On each side of a walking toy this part swings a leg and drives a wheel, so 200,000 are needed a year. Datum: its axis and the gearbox's side face, outward positive. It turns in a 4.55 mm bore, 3.6 mm deep, and is the bearing of a 1.8 mm hexagon axle that ends at +1.0 mm. The leg hangs from a pivot 18.4 mm above and must swing 7.2 degrees each way; its frame lies from 1.8 to 3.9 mm, has a window 13 mm wide and thickens inward 9.4 mm below the axis. The wheel starts at 4.2 mm. It has a 2.4 mm square key, 1.6 mm long, on the axis, and a 4.3 mm hole 4.6 mm off it with a ledge at 10.3 mm. Stall torque is 11 mN·m, speed 38 rpm.

The swing sets the throw: 18.4 x sin 7.2° = 2.3 mm. The eccentric is 12.8 mm across, 0.2 mm less than the window, and cored to keep its walls near 1.2 mm. Behind it a 17.5 mm flange, 1.4 mm thick, keeps the leg off the case and clears the leg's thick part by 0.65 mm.

The journal is 4.4 mm thick and leaves 1.1 mm of wall at the hexagon's corners. The seat is blind, so the axle bottoms and sets 0.2 mm of float under the flange. Three crushed ribs hold it.

The wheel's key enters a 2.6 mm square recess. A 4.2 mm split pin fills the offset hole, and its two barbs catch the ledge by 0.3 mm.

I choose polycarbonate because the prongs bend at every rebuild. Mould blades reach the barbs through windows in the flange, so no slides are needed.

The model, in build123d:

```python
"""Crank. Eccentric and pin lie toward +X. Z runs outward from the gearbox's middle, so its side face, the datum, is at Z = 10.5. The axle bottoms in the blind hexagon, which leaves each flange its float."""

import math
from build123d import *

WALL, THIN_WALL = 1.2, 1.1
DRAFT = 1  # degrees
FINE_DRAFT = 0.6  # on the split pin, its slot and the inner faces of the mould's blades
SHUT_OFF = 3.2  # on windows in which the halves of a mould shut on each other
SLIP = 0.1  # pegs and seats that only locate
RIB_PLAY, RIB_CRUSH, RIB = 0.04, 0.05, 0.3  # ribbed presses: the seat is clear by the first, and V ribs of this side are crushed by the second
FLOAT = 0.2  # length of the barbs' crests
LEAD = 0.3  # lead-in chamfers
LAND = 2.9  # the parallel length of a peg or socket; the rest is drafted
EDGE = 0.6  # chamfer at the split pin's end
PEG_D = 4.2
CATCH, BARB_WIDTH, BARB_WINDOW, SPLIT = 0.3, 1.4, 1.2, 1.2  # split pins
HEX_AF = 1.8
LONG_AXLE_LENGTH = 23


def polar(radius, angle, centre=(0, 0)):
    return (centre[0] + radius * math.cos(math.radians(angle)), centre[1] + radius * math.sin(math.radians(angle)))


JOURNAL_D = 4.4
COLLAR_Z = 6.9
CRANK_D, CRANK_Z = 17.5, (10.7, 12.1, 14.7)  # flange from, flange to, top of the eccentric
ECCENTRIC_D, ECCENTRIC, CRANK_THROW, CRANK_PIN_END, CRANK_SQUARE = 12.8, 2.3, 4.6, 22.4, 2.6
CRANK_BARB, CRANK_SPLIT = 21.2, 15.6
CRANK_HUB = ((1.7, 0), 9.8, 4.8, 1.6)  # centre, length, width, corner


def outline(points, radius=0, wall=0):
    """A closed sketch, or what a wall leaves inside it. A third number at a point bows the edge that leaves it by that sagitta."""
    with BuildSketch() as sketch:
        with BuildLine():
            for a, b in zip(points, [*points[1:], points[0]]):
                SagittaArc(a[:2], b[:2], a[2]) if len(a) > 2 else Line(a, b[:2])
        make_face()
        if wall:
            offset(amount=-wall, kind=Kind.INTERSECTION)
        if radius:
            fillet(sketch.vertices(), radius)
    return sketch.sketch


def oblong(at, width, height, radius=0, angle=0):
    with BuildSketch() as sketch:
        with Locations(at):
            RectangleRounded(width, height, radius, rotation=angle) if radius else Rectangle(width, height, rotation=angle)
    return sketch.sketch


def hexagon(across_flats):
    with BuildSketch() as sketch:
        RegularPolygon(across_flats / 2, 6, major_radius=False)
    return sketch.sketch


def prism(shape, z0, z1, angle=DRAFT, mode=Mode.ADD):
    """The sketch at z0, narrowing toward z1 by the draft angle."""
    root = Plane((0, 0, z0), z_dir=(0, 0, z1 - z0))
    with BuildPart() as feature:
        extrude(Plane.XY.offset(z0) * shape, abs(z1 - z0), dir=root.z_dir)
        if angle:
            draft([face for face in feature.faces() if abs(face.normal_at().Z) < 0.5], root, angle)
    add(feature.part, mode=mode)


def boss(at, d, z0, z1, draft=FINE_DRAFT, tip=0, mouth=0, land=0, mode=Mode.ADD):
    """A round boss, d across at z0 and narrowing toward z1. tip: a chamfer at z1; mouth: a flare at z0; land: a parallel length at z0."""
    way, length = math.copysign(1, z1 - z0), abs(z1 - z0)
    drafted = length > land + tip + 0.1
    end = d / 2 - (length - land) * math.tan(math.radians(draft if drafted else 0))
    root = [(d / 2 + mouth, z0), (d / 2, z0 + way * mouth)] if mouth else [(d / 2, z0)]
    if land and drafted:
        root.append((d / 2, z0 + way * land))
    top = [(end, z1 - way * tip), (end - tip, z1)] if tip else [(end, z1)]
    return revolve(Pos(*at) * (Plane.XZ * outline([(0, z0), *root, *top, (0, z1)])), Axis((*at, 0), (0, 0, 1)), mode=mode)


def bore(at, d, z0, z1, draft=0, mouth=LEAD):
    """A hole that is entered at z0."""
    boss(at, d, z0, z1, draft=draft, mouth=mouth, mode=Mode.SUBTRACT)


def hex_bore(z0, z1, across_flats):
    """The seat of a hexagon axle, entered at z0."""
    prism(hexagon(across_flats), z0, z1, 0, Mode.SUBTRACT)
    boss((0, 0), HEX_AF + 2 * LEAD, z0, z0 + math.copysign(LEAD + 0.1, z1 - z0), draft=45, mode=Mode.SUBTRACT)


def crush_ribs(tips, z0, z1, angle=0):
    """V ribs from z0 to z1. Each is given by the place of its edge and the way that this points."""
    for at, way in tips:
        prism(oblong(polar(-RIB / math.sqrt(2), way, at), RIB, RIB, 0, way + 45), z0, z1, angle / math.sqrt(2))


def seat_ribs(d, z0, z1, at=(0, 0), turn=0, angle=0):
    """Three ribs in the seat of a shaft that is d across at z0, and widens toward z1 by its draft angle. They yield to it, so that the hub is spared whatever the sizes scatter."""
    crush_ribs([(polar(d / 2 - RIB_CRUSH, turn + way, at), turn + way + 180) for way in (90, 210, 330)], z0, z1, angle)


def placed(shape, at, angle):
    return Pos(*at) * Rot(0, 0, angle) * shape


def blade_window(start, length, width, tip, back):
    """The room of a blade of the mould. Its face at X = start forms a prong, and the other three lean to shut on steel."""
    with BuildPart() as window:
        prism(oblong((start + length / 2, 0), length, width), tip, back, -SHUT_OFF)
        prism(oblong((start + 2 * length, 0), 4 * length, 4 * width), tip, back, -FINE_DRAFT, Mode.INTERSECT)
    return window.part


def barb_windows(at, d, crest, back, angle=0, size=BARB_WINDOW):
    """The two windows by which blades of the mould reach a split pin's barbs from the piece's back."""
    with BuildPart() as windows:
        for turn in (0, 180):
            add(placed(blade_window(d / 2 - CATCH, size, BARB_WIDTH, crest, back), at, angle + turn))
    return windows.part


def split_pin(at, d, hole, root, split_end, crest, end, back, angle=0, split=SPLIT, window=BARB_WINDOW):
    """A pin of two prongs, whose barbs catch behind a hole."""
    way, seat, neck = math.copysign(1, end - root), hole / 2, d / 2 - 2 * CATCH
    foot = crest - way * (CATCH + seat - neck)
    profile = [(0, foot), (neck, foot), (seat, crest - way * CATCH), (seat + CATCH, crest), (seat + CATCH, crest + way * FLOAT), (d / 2 - LEAD - 0.1, end), (0, end)]
    with BuildPart() as head:
        revolve(Pos(*at) * (Plane.XZ * outline(profile)), Axis((*at, 0), (0, 0, 1)))
    with BuildPart() as barbs:
        add(head.part)
        prism(oblong(at, 2 * d, BARB_WIDTH, 0, angle), root, end, 0, Mode.INTERSECT)
    boss(at, d, root, end, tip=EDGE, land=LAND)
    add(barbs.part)
    add(barb_windows(at, d, crest, back, angle, window) - head.part, mode=Mode.SUBTRACT)
    prism(oblong(at, split, d + WALL, 0, angle), end, split_end, FINE_DRAFT, Mode.SUBTRACT)


flange, cam, top = CRANK_Z
pin_at, cam_at = (CRANK_THROW, 0), (ECCENTRIC, 0)
with BuildPart() as crank:
    boss((0, 0), CRANK_D, flange, cam, draft=0)
    boss((0, 0), JOURNAL_D, flange, COLLAR_Z, draft=0, tip=LEAD)
    boss(cam_at, ECCENTRIC_D, cam, top, draft=0, tip=LEAD)
    bore(cam_at, ECCENTRIC_D - 2 * WALL, top, cam, DRAFT, 0)
    prism(oblong(*CRANK_HUB), cam, top)
    split_pin(pin_at, PEG_D, PEG_D + SLIP, top, CRANK_SPLIT, CRANK_BARB, CRANK_PIN_END, flange, 90)
    prism(oblong((0, 0), CRANK_SQUARE, CRANK_SQUARE), top, LONG_AXLE_LENGTH / 2 + THIN_WALL, 0, Mode.SUBTRACT)
    hex_bore(COLLAR_Z, LONG_AXLE_LENGTH / 2, HEX_AF + RIB_PLAY)
    seat_ribs(HEX_AF, LONG_AXLE_LENGTH / 2, COLLAR_Z + 2 * LEAD)

result = crank.part
```
